A 3 mm steel cover keeps fingers away from the point where a pallet chain runs onto its sprocket, and it needs three supports to hold it above the magazine's deck. Under the cover, the sprocket's screw heads reach 33 mm above the deck. Over it, pallets pass at 50 mm and the rod ends below them at 41 mm, beside the cover's M5 screws, which have heads 5 mm high and thread into the deck. The nearest screw axis is only 12.5 mm from the sprocket's tooth tips. That screw stands 198 mm in front of the sprocket's axis, and the other two 152 mm in front of it, 135 mm to either side; the cover reaches back to the axis and 171 mm to either side. Someone may lean on the cover with 200 N; supports needed: 180 a year.

The cover's underside has to lie between 33 mm and 38 mm above the deck: over the sprocket's screw heads, yet low enough for the rod ends to pass over the 3 mm cover. I make the support 35 mm long, which leaves 2 mm below the cover and 3 mm above it. The cover's own screw heads stay 7 mm under the pallets.

It is a plain sleeve around the M5 screw, so the screw clamps cover, sleeve and deck together and the sleeve needs no thread. The outside is 12 mm, which keeps it 6.5 mm from the tooth tips. The bore is 5.5 mm.

All three sleeves stand near the cover's front, so 200 N on a rear corner acts with a lever. It pulls the front screw with 200 × 152 / 46 = 660 N and presses the sleeve nearest the corner with about 560 N. That puts about 6 MPa on the sleeve's 89 mm², which is little for mild steel, and an M5 screw holds the pull.

On these supports alone the cover is too weak. With 200 N in the middle of its rear edge, the front screw's pull brings the load between the two outer sleeves, 270 mm apart, to 860 N. Even with all 212 mm of its depth at work, 3 mm steel sags 860 × 270³ / (48 × 210,000 × 477) = 3.5 mm there, and the lever of 198 to 46 makes that 15 mm at the rear edge. The turning screw heads are only 2 mm below, and 4 mm steel would still sink 6 mm. These sums let the cover tilt freely on its sleeves. Tight screws make it stiffer, but the load can put 200 × 152 / 2 = 15,000 N mm on each outer sleeve, and an M5 screw's 6 kN keeps a 12 mm sleeve flat on the deck only up to about 11,000 N mm, so I don't count on that.

So I ask the cover's designer for two acetal strips under its rear edge, 7 mm thick and 20 mm wide, from 35 mm to 155 mm on either side of the axis, held from above by countersunk screws that end inside them. They clear the sprocket's plain face, 27 mm above the deck, by 1 mm, and rest on it when someone leans on the cover. Between them even a 40 mm wide band of the cover sags only 200 × 70³ / (48 × 210,000 × 90) = 0.08 mm more, so 0.9 mm is left over the screw heads. The cover stays 3 mm thick and the sleeves 35 mm long, and they carry less than reckoned above. The strips belong to the cover, which must not be made without them, so the model below holds only the sleeve.

The sleeve is sawn from mild steel bright bar and drilled through, then zinc-plated.

The model, in build123d:

```python
"""Nip spacer."""

from collections import namedtuple
from build123d import *

Metric = namedtuple("Metric", "pitch clear head key flats nut")
METRIC = {3: Metric(0.5, 3.4, 5.5, 2.5, 5.5, 2.4), 4: Metric(0.7, 4.5, 7, 3, 7, 3.2), 5: Metric(0.8, 5.5, 8.5, 4, 8, 4.7),
          6: Metric(1, 6.6, 10, 5, 10, 5.2), 8: Metric(1.25, 9, 13, 6, 13, 6.8), 10: Metric(1.5, 11, 16, 8, 16, 8.4),
          12: Metric(1.75, 13.5, 18, 10, 18, 10.8), 16: Metric(2, 17.5, 24, 14, 24, 14.8)}
NIP_SPACER = (12, 35)
CUT = Mode.SUBTRACT


def barrel(d, z0, z1, mode=Mode.ADD):
    with Locations((0, 0, (z0 + z1) / 2)):
        Cylinder(d / 2, abs(z1 - z0), mode=mode)


outside = NIP_SPACER[0]
bore = METRIC[5].clear
length = NIP_SPACER[1]

with BuildPart() as part:
    barrel(outside, 0, length)
    barrel(bore, 0, length, CUT)

result = part.part
```
